This part tilts a robot's tool head and is also one of the two journals on which the head swings through 245°. Measured outward from the head's side face, which has a 56 mm pilot bore and twelve M6 threads on a 68 mm circle, come a lip seal for 85 mm at 4 to 11 mm, a ball bearing 90 × 115 × 13 mm at 12 to 25 mm with a 1 mm shim behind it, and a driving pinion at 27 to 47 mm with 39 teeth of module 2, profile shift +0.4, 118 mm away. The drive peaks at 300 N m in oil; the bearing is already on this part when it is pressed into the fork by its outer ring, tooth flanks can't be ground, and 300 are needed a year.

The centre distance asks for 79 teeth, with a shift of −0.4 to match the pinion. At peak a tooth carries 300/0.079 = 3.8 kN. Over 18 mm of width and a form factor of about 2.3, that is some 240 MPa at the root, which case-hardened 16MnCr5 bears. Teeth are hobbed slightly thin, since they stay as hardened; only the seats and the seal's track are ground.

Gear and journal are one piece, so no joint lies between them. Behind the 6 mm pilot come the 85 mm seal track, the 90.02 mm bearing seat and a 97 mm shoulder for the shim. A cone down to 80.5 mm leads the seal's lip on.

The toothed rim hides the bearing's outer ring from the press. Three 6.6 mm holes on a 115 mm circle let pins reach it, so the force doesn't pass through the balls. The twelve screw heads are sunk 20 mm, which keeps them short.

CAD program (build123d, mm):

```python
"""Tilt wheel. z runs outward along the tilt axis from the head's middle; the head's side face is at z = 44."""

import math
from collections import namedtuple
from build123d import *

CENTRE = (0, 0)
LEAD_IN = 0.8
EDGE = 0.5
DRILL_POINT = 140
PRESS = 0.02
SLIDE = 0.03
PITCH = {3: 0.5, 4: 0.7, 5: 0.8, 6: 1, 8: 1.25, 10: 1.5, 12: 1.75, 16: 2}
CORE_DRILL = {3: 2.5, 4: 3.3, 5: 4.2, 6: 5, 8: 6.8, 10: 8.5, 12: 10.2, 16: 14}
CLEAR = {3: 3.4, 4: 4.5, 5: 5.5, 6: 6.6, 8: 9, 10: 11, 12: 13.5, 16: 18}
SHIM = 1
SEAL_LEAD = 22
BACK_LEAD = (2, 30)  # length and angle of a lead-in that an O-ring passes
Facing = namedtuple("Facing", "name level")
Seat = namedtuple("Seat", "name outline top floor fit", defaults=[False])
Groove = namedtuple("Groove", "name spot d width top floor")
BackFace = namedtuple("BackFace", "name outline level width")
BackLead = namedtuple("BackLead", "name spot d mouth")  # the lead-in at the far mouth of a bore
Holes = namedtuple("Holes", "name spots d top depth kind pitch through", defaults=["drill", 0, False])
Teeth = namedtuple("Teeth", "module count shift start end")


class Round(namedtuple("Round", "start outside inside teeth key leads", defaults=[(), None, None, ()])):
    """A turned piece along z: steps of (diameter, end), outside and inside. leads: (z, diameter) where the lead-in for a seal or a hub begins."""

    @property
    def end(self):
        return self.outside[-1][1]


def point(axis, spot, level):
    u, v = spot
    return {"X": Vector(level, u, v), "Y": Vector(u, level, v), "Z": Vector(u, v, level)}[axis[-1]]


def sense(axis):
    return -1 if axis[0] == "-" else 1


def on(axis, spot, level, turn=0):
    """The place at that spot and level, with its z along the axis."""
    return Location(Plane(point(axis, spot, level), x_dir=point(axis, (1, 0), 0), z_dir=point(axis, CENTRE, sense(axis)))) * Rot(0, 0, turn)


def polar(radius, angle, about=CENTRE):
    return (about[0] + radius * math.cos(math.radians(angle)), about[1] + radius * math.sin(math.radians(angle)))


def ring(count, diameter, about=CENTRE, first=0):
    return [polar(diameter / 2, first + 360 * k / count, about) for k in range(count)]


def rect(u0, u1, v0, v1):
    return [(u0, v0), (u1, v0), (u1, v1), (u0, v1)]


def circle(d, spot=CENTRE):
    return [(*spot, d / 2)]


def pad(u0, u1, v0, v1, r):
    return [(u, v, r) for u, v in rect(u0 + r, u1 - r, v0 + r, v1 - r)]


def belt(circles, inset=0):
    """The arcs of a belt round the circles: centre, radius, first and last angle."""
    turns = []
    for (u, v, r), (u2, v2, r2) in zip(circles, circles[1:] + circles[:1]):
        turns.append(math.degrees(math.atan2(v2 - v, u2 - u) - math.acos((r - r2) / math.hypot(u2 - u, v2 - v))))
    return [((u, v), r - inset, turns[k - 1], turns[k - 1] + (turns[k] - turns[k - 1]) % 360) for k, (u, v, r) in enumerate(circles)]


def outline(axis, circles, level, inset=0):
    if len(circles) == 1:
        return Face(Wire.make_circle(circles[0][2] - inset, Plane(on(axis, circles[0][:2], level))))
    arcs = [[point(axis, polar(r, a, c), level) for a in (first, (first + last) / 2, last)] for c, r, first, last in belt(circles, inset)]
    return Face(Wire([e for k, arc in enumerate(arcs) for e in (Edge.make_line(arcs[k - 1][2], arc[0]), Edge.make_three_point_arc(*arc))]))


def prism(axis, circles, start, end):
    return Solid.extrude(outline(axis, circles, start), point(axis, CENTRE, end - start))


def section(profile, axis="Z", spot=CENTRE):
    """Half a round body's section, from (radius, level) or (radius, level, corner radius)."""
    corners = [point(axis, (spot[0] + p[0], spot[1]), p[1]) for p in profile]
    face = Face(Wire.make_polygon(corners))
    for corner, p in zip(corners, profile):
        if len(p) > 2:
            face = face.fillet_2d(p[2], [face.vertices().sort_by_distance(corner)[0]])
    return face


def line_of(axis, spot=CENTRE):
    return Axis(point(axis, spot, 0), point(axis, CENTRE, 1))


def revolved(profile, axis="Z", spot=CENTRE):
    return Solid.revolve(section(profile, axis, spot), 360, line_of(axis, spot))


def drilled_size(holes):
    """Diameter and full-diameter depth that the drill cuts."""
    if holes.kind == "tap":
        return CORE_DRILL[holes.d] if holes.pitch == PITCH.get(holes.d) else holes.d - holes.pitch, holes.depth + (3 if holes.through else 2) * holes.pitch + 0.5
    return (holes.d - 0.2, holes.depth + 0.5) if holes.kind == "ream" else (holes.d, holes.depth)


def cutters(axis, feature, drill_point):
    """What one machined feature takes away."""
    s = sense(axis)
    if isinstance(feature, Facing):
        return [prism(axis, pad(-1500, 1500, -1500, 1500, 10), feature.level, feature.level + s * 60)]
    if isinstance(feature, BackFace):
        return [prism(axis, feature.outline, feature.level, feature.level - s * feature.width)]
    if isinstance(feature, BackLead):
        (long, angle), r, mouth = BACK_LEAD, feature.d / 2, feature.mouth
        return [revolved([(0, mouth + s * long), (r, mouth + s * long), (r + (long + 1) * math.tan(math.radians(angle)), mouth - s), (0, mouth - s)], axis, feature.spot)]
    if isinstance(feature, Groove):
        return [revolved(rect((feature.d - feature.width) / 2, (feature.d + feature.width) / 2, feature.floor, feature.top + s), axis, feature.spot)]
    if isinstance(feature, Seat):
        if not feature.fit:
            return [prism(axis, feature.outline, feature.floor, feature.top + s)]
        (*spot, r), top = feature.outline[0], feature.top
        return [revolved([(0, feature.floor), (r, feature.floor), (r, top - s * LEAD_IN), (r + LEAD_IN + 2, top + s * 2), (0, top + s * 2)], axis, spot)]
    d, deep = drilled_size(feature)
    tip = 0 if feature.kind == "flat" else d / 2 / math.tan(math.radians(drill_point / 2))
    sized = feature.depth + (2 * feature.pitch if feature.through else 0)
    steps = [(feature.d / 2, -sized), (d / 2, -sized)] if d < feature.d else []
    hole = revolved([(0, 2), (feature.d / 2, 2), *steps, (d / 2, -deep), (0, -deep - tip)])
    return [hole.moved(on(axis, spot, feature.top)) for spot in feature.spots]


def machine(sides, drill_point=DRILL_POINT):
    """Cuts the machined features, side by side, from the part that is being built."""
    for axis, features in sides.items():
        add([cut for feature in features for cut in cutters(axis, feature, drill_point)], mode=Mode.SUBTRACT, clean=False)


def stepped(start, steps, inward, teeth=None, leads=()):
    """Corners (radius, z) along a row of steps, with each outer edge chamfered but the tips of teeth."""
    corners, sizes, leads = [], [None, *(d for d, _ in steps), None], dict(leads)
    for k, (d, end) in enumerate(steps):
        for z, other, s in ((start, sizes[k], 1), (end, sizes[k + 2], -1)):
            broken = d and not (teeth and d == tip_d(teeth)) and (other is None or inward * (d - other) > 4.2 * EDGE or d > leads.get(z, d))
            deep = (d - leads[z]) / 2 if z in leads else EDGE
            long = deep / math.tan(math.radians(SEAL_LEAD)) if z in leads else EDGE
            corners += [(d / 2 - inward * deep, z), (d / 2, z + s * long)][::s] if broken else [(d / 2, z)]
        start = end
    return corners


def turned(piece):
    """The section of a turned piece."""
    inside = piece.inside or [(0, piece.end)]
    return section(stepped(piece.start, piece.outside, 1, piece.teeth, piece.leads) + stepped(piece.start, inside, -1)[::-1])


PRESSURE_ANGLE = 20
BACKLASH = 0.03  # of the module, off each spur tooth: the flanks stay as quenched, so each mesh has room for that and for its bores' zones, where ground flanks would run closer


def flank(module, count, shift, backlash):
    """Radius and half angle of a tooth at its root, along its involute, and at its tip."""
    angle, pitch = math.radians(PRESSURE_ANGLE), module * count / 2
    base, root, tip = pitch * math.cos(angle), pitch - module * (1.25 - shift), pitch + module * (1 + shift)
    involute = lambda a: math.tan(a) - a
    half = lambda r: math.degrees((math.pi / 2 + 2 * shift * math.tan(angle) - backlash / module) / count + involute(angle) - involute(math.acos(min(base / r, 1))))
    low = max(base, root)
    return [(r, half(r)) for r in ([root] if root < base - 0.01 else []) + [low, (low + tip) / 2, tip]]


def flank_edges(points):
    return [Edge.make_line(*points[:2]) for _ in points[3:]] + [Edge.make_three_point_arc(*points[-3:])]


def toothed(teeth):
    """A spur gear's outline; tooth 0 points along x."""
    shape, step, edges = flank(*teeth[:3], BACKLASH * teeth.module), 360 / teeth.count, []
    side = lambda k, s: [Vector(*polar(r, k * step + s * half), teeth.start) for r, half in shape]
    for k in range(teeth.count):
        edges += [*flank_edges(side(k, -1)), Edge.make_line(side(k, -1)[-1], side(k, 1)[-1]), *flank_edges(side(k, 1)), Edge.make_line(side(k, 1)[0], side(k + 1, -1)[0])]
    return Wire(edges)


def tip_d(teeth):
    return teeth.module * (teeth.count + 2 + 2 * teeth.shift)


def hob(teeth):
    """Puts a toothed rim in place of the blank's plain one."""
    rim = tip_d(teeth) / 2 - 2.25 * teeth.module - 0.6
    revolve(section(rect(rim, rim + 20, teeth.start, teeth.end)), Axis.Z, mode=Mode.SUBTRACT)
    extrude(Face(toothed(teeth), [outline("Z", circle(2 * rim), teeth.start).outer_wire()]), teeth.end - teeth.start, dir=(0, 0, 1), clean=False)


def keyway_top(key):
    return key.shaft / 2 - key.depth + key.height + 0.2


def keyway(key):
    with Locations((keyway_top(key) / 2, 0)):
        Box(keyway_top(key), key.width, 400, mode=Mode.SUBTRACT)


Bearing = namedtuple("Bearing", "bore outside width")
TILT_TEETH = Teeth(2, 79, -0.4, 71, 89)
TILT_BEARING, TILT_SEAL, TILT_SEAT_Y = Bearing(90, 115, 13), Bearing(85, 110, 7), 56  # 71818, back to back
BARREL_Y = 44
BARREL_BORE = 56
TRUNNION_HOLES = ring(12, 68, first=15)
JOURNAL_Y = TILT_SEAT_Y + TILT_BEARING.width
TRUNNION_STEPS = [(BARREL_BORE - SLIDE, BARREL_Y), (TILT_SEAL.bore, TILT_SEAT_Y - 0.5), (TILT_BEARING.bore + PRESS, JOURNAL_Y + SHIM)]  # the seal's track passes clear through the bearing
TRUNNION_LEADS = [(BARREL_Y, 80.5)]
TILT_WHEEL = Round(BARREL_Y - 6, [*TRUNNION_STEPS, (97, TILT_TEETH.start), (tip_d(TILT_TEETH), TILT_TEETH.end)], teeth=TILT_TEETH, leads=TRUNNION_LEADS)


def trunnion_sides(top, *more):
    return {"+Z": [Holes("screws", TRUNNION_HOLES, CLEAR[6], top, top - BARREL_Y + 1), *more, Holes("heads", TRUNNION_HOLES, 10.5, top, top - JOURNAL_Y, "flat")]}


PRESS_PIN_HOLES = Holes("press pins", ring(3, TILT_BEARING.outside), CLEAR[6], TILT_TEETH.end, TILT_TEETH.end - TILT_TEETH.start + 1)  # the press reaches the bearing's outer ring through the wheel
TILT_WHEEL_SIDES = trunnion_sides(TILT_TEETH.end, PRESS_PIN_HOLES)
piece = TILT_WHEEL
sides = TILT_WHEEL_SIDES

with BuildPart() as part:
    revolve(turned(piece), Axis.Z)
    if sides:
        machine(sides)
    if piece.key:
        keyway(piece.key)
    if piece.teeth:
        hob(piece.teeth)

result = part.part
```
